A robot's hollow foot has a service window on one side, and it needs a lid that also carries the purge exhaust. Measure on the mounting face: x forward from the point nearest the turning axis, height from the floor. The window runs from x −136 to 56, height 56 to 178. Round it lies a seal of closed-cell polyethylene foam, 240 × 182 mm outside and 10 mm wide, from x −160 and height 32, squeezed from 3 to 2 mm on spacers at the screws. Four M6 screws stand at x −148 and 68, heights 44 and 202. The exhaust unit, 480 g, hangs on the inside, against a rubber gasket squeezed to 0.8 mm. Its outlet pipe, 20 mm across, comes out at x −70, height 112, with an M5 screw 32 mm to each side. Purge pressure reaches 5 kPa; outside there is solvent mist. 300 a year.

This is a flat lid with a few holes, so I laser-cut it from mild steel and paint it. No tool is needed. On the outside, a ring 12 mm across is masked round each of the six screw holes, so that the heads bear on bare steel and earth the lid and the exhaust unit. Insulated by foam and paint, they could charge up and spark in the solvent mist.

The outline follows the foam, 240 × 182 mm with 8 mm corners, so that the seal is covered to its edge. Thickness is set by bending between the screws. At 5 kPa the whole plate carries 0.005 × 240 × 182 = 218 N. The foam pushes too: squeezed by a third, it gives about 0.06 N/mm², so its two long sides add 2 × 10 × 0.06 = 1.2 N per mm of length to the air's 0.005 × 182 = 0.9. As a strip 182 mm wide over a 216 mm span, a 4 mm plate then bows about 0.3 mm. That leaves 0.7 of the 1 mm by which the foam is squeezed, so the seal stays closed.

The M6 holes are 6.6 mm and the exhaust's are 5.5 mm. The pipe gets a 21 mm hole, half a millimetre clear all round, so that its screws and not the pipe place the unit.

CAD program (CadQuery, mm):

```python
"""Far side cover. y points down, so a height above the floor stands as -y; z = 0 is the lid's inner face, and z points outward."""

import cadquery as cq


def corners(x0, x1, y0, y1):
    return [(x0, y0), (x1, y0), (x1, y1), (x0, y1)]


CLEARANCE = {3: 3.4, 4: 4.5, 5: 5.5, 6: 6.6, 8: 9, 10: 11}

SIDE_COVER = (-160, 80, 32, 214)
COVER_SHEET = 4
SIDE_POINTS = corners(-148, 68, 44, 202)
FAR_SIDE_SCREWS = [(x, -y) for x, y in SIDE_POINTS]
EXHAUST_PORT = 20
EXHAUST_PLACE = (-70, -112)
EXHAUST_SCREWS = [(EXHAUST_PLACE[0] + x, EXHAUST_PLACE[1] + y) for x, y in [(-32, 0), (32, 0)]]

x0, x1, y0, y1 = SIDE_COVER

result = (
    cq.Workplane("XY")
    .center((x0 + x1) / 2, -(y0 + y1) / 2)
    .rect(x1 - x0, y1 - y0)
    .extrude(COVER_SHEET)
    .edges("|Z")
    .fillet(8)
    .faces(">Z")
    .workplane(origin=(0, 0, COVER_SHEET))
    .pushPoints(FAR_SIDE_SCREWS)
    .hole(CLEARANCE[6])
    .pushPoints(EXHAUST_SCREWS)
    .hole(CLEARANCE[5])
    .pushPoints([EXHAUST_PLACE])
    .hole(EXHAUST_PORT + 1)
)
```
